Connect a ball nut to the carriage plate above it in a coating tester's travel drive. With the screw's axis as datum, the nut has a 28 mm body, 40 long behind its flange, and four M5 flange screws on a 38 circle at 45°. The carriage plate's underside is 21 mm above the axis, less about 1 mm for shims; its M5 holes are at ±12 along the axis and ±20 across. The bed is 24 mm below. Inductive switches that sense metal at up to 4 mm face the bracket from 28 mm to one side. The thrust is 136 N in either direction, and 60 brackets are needed a year.

A plain block, 40 × 52 × 40 mm, meets every interface with flat faces. It is milled from aluminium, which the switches sense as well as steel at this distance, and anodised.

The bore is 28.05 mm, with a lead-in for the nut, and as long as the nut's body. The width puts the flank 2 mm from the switches. The height leaves 1 mm for shims above, so that the nut can be set on the screw's axis, and 4 mm over the bed.

The top threads stand at ±20, beside the bore, with 5 mm of metal between. They also clear the flange threads by 1.6 mm. All are 12 mm deep.

Thrust acts 21 mm below the carriage plate: 136 × 21 / 24 = 119 N, shared by two screws. M5 carries this easily.

The model, in CadQuery:

```python
"""Nut bracket."""

import cadquery as cq

PITCH = {2: 0.4, 3: 0.5, 4: 0.7, 5: 0.8, 6: 1.0, 8: 1.25, 10: 1.5}
DRILL_POINT = 0.18  # height of a 140 degree point, in diameters
LEAD_IN = 0.5

BRACKET = (40, 52, 40)


def tap_blind(size, depth):
    pitch = PITCH[size]
    diameter = size - pitch
    drilled = depth + 2 * pitch
    return (
        cq.Workplane("XZ")
        .polyline(
            [
                (0, 0),
                (size / 2, 0),
                (size / 2, -depth),
                (diameter / 2, -depth),
                (diameter / 2, -drilled),
                (0, -drilled - diameter * DRILL_POINT),
            ]
        )
        .close()
        .revolve(360, (0, 0), (0, 1))
        .val()
    )


def make_nut_bracket():
    length, width, height = BRACKET
    left = cq.Workplane(cq.Plane((-length / 2, 0, 0), (0, 1, 0), (-1, 0, 0)))
    top = cq.Workplane("XY", origin=(0, 0, height / 2))
    tapped_hole = tap_blind(5, 12)
    return (
        cq.Workplane("XY")
        .box(length, width, height)
        .copyWorkplane(left)
        .pushPoints([(0, 0)])
        .hole(28.05)
        .faces("<X")
        .edges("%CIRCLE")
        .chamfer(LEAD_IN)
        # DIN 69051 ball nut 16 x 10
        .copyWorkplane(left)
        .polarArray(19, 45, 360, 4)
        .eachpoint(tapped_hole, useLocalCoordinates=True, combine="cut")
        .copyWorkplane(top)
        .rarray(24, 40, 2, 2)
        .eachpoint(tapped_hole, useLocalCoordinates=True, combine="cut")
    )


result = make_nut_bracket()
```
